The fork holds a small robot's trailing wheel and swivels under the frame. Millimetres; z from the floor, y backward from the swivel axis.

- Wheel: 20 across, 10.4 wide at the hub, on a 2 mm pin 14 long at z 10, y 3.5. The pin's knurled end is 2.04 across and must hold in the fork.
- Swivel: a vertical steel stem, knurled to 2.83, pressed in from above.
- The lower bearing's underside is at z 24.1. Its turning inner ring is 4.1 across; a fixed flange surrounds it at the same height.
- Room: a round well of radius 14.5, narrowing above z 13 to radius 10 at z 22.
- 23 N upward at the wheel.
- 1,500 a year, indoors.

The swivel load goes up through the fork's crown into the inner ring. A collar 4.2 mm across and 0.4 mm high does this, and keeps the rest of the crown clear of the fixed flange.

Glass-filled nylon is stiff enough for thin arms and grips the knurls of pin and stem. The piece is moulded along the swivel axis, so its faces taper that way. The gap is 11 mm at the pin and 9.7 mm under the crown. The arms grow from 1.5 mm at the pin to 2.3 mm at the top, where they bend most.

The crown's underside at z 20.8 leaves 0.8 mm over the wheel. Crown and collar together give the stem 3.3 mm of grip.

The pin's 1.95 mm hole runs across the mould's pull, so it is drilled afterwards, as is the 2.8 mm stem hole. An eye of 2.6 mm radius surrounds the pin.

The part in CadQuery (millimetres):

```python
"""Castor fork."""

import math
import cadquery as cq

DRAFT, SHUT_OFF = 0.7, 3.5  # degrees, on ribs, bosses and walls that run along a mould's pull, and where its halves slide shut on each other
WHEEL_D = 20
AXLE_Z = WHEEL_D / 2
TRAIL = 3.5
PIN_TIGHT = 1.95
STEM_TIGHT = 2.8
FORK_GAP, FORK_W, FORK_Z = 11, 14, (20.8, 23.7, 24.1)  # crown's underside and top, bearing's underside
STEM_HEAD = (4, 0.6)

SLOPE, SHUT_SLOPE = (math.tan(math.radians(angle)) for angle in (DRAFT, SHUT_OFF))


def drafted(width, slope, z):
    """Half of a width that holds at the axle and grows upward by the slope."""
    return width / 2 + (z - AXLE_Z) * slope


drilled = True

(under, top, seat), eye = FORK_Z, 2.6

# front outline: two drafted legs under the crown
outer_foot, outer_top = drafted(FORK_W, SLOPE, 0), drafted(FORK_W, SLOPE, top)
inner_foot, inner_top = drafted(FORK_GAP, -SHUT_SLOPE, 0), drafted(FORK_GAP, -SHUT_SLOPE, under)
front = (
    cq.Workplane("XZ")
    .polyline([
        (-outer_foot, 0), (-inner_foot, 0), (-inner_top, under), (inner_top, under),
        (inner_foot, 0), (outer_foot, 0), (outer_top, top), (-outer_top, top),
    ])
    .close()
    .extrude(10, both=True)
)

# side outline, rounded about the axle
fork = (
    cq.Workplane("YZ")
    .moveTo(TRAIL + eye, AXLE_Z)
    .lineTo(4.5, under)
    .lineTo(3.5, top)
    .lineTo(-3.3, top)
    .lineTo(-3.5, under)
    .lineTo(TRAIL - eye, AXLE_Z)
    .threePointArc((TRAIL, AXLE_Z - eye), (TRAIL + eye, AXLE_Z))
    .close()
    .extrude(FORK_W, both=True)
    .intersect(front)
)

# bearing seat and stem hole
fork = fork.union(cq.Workplane("XY", origin=(0, 0, top)).circle((STEM_HEAD[0] + 0.2) / 2).extrude(seat - top))
stem_d = STEM_TIGHT - (0 if drilled else 0.3)
fork = fork.cut(cq.Workplane("XY", origin=(0, 0, under)).circle(stem_d / 2).extrude(seat - under))

# axle pin hole
if drilled:
    fork = fork.cut(cq.Workplane("YZ").center(TRAIL, AXLE_Z).circle(PIN_TIGHT / 2).extrude(FORK_W, both=True))

result = fork
```
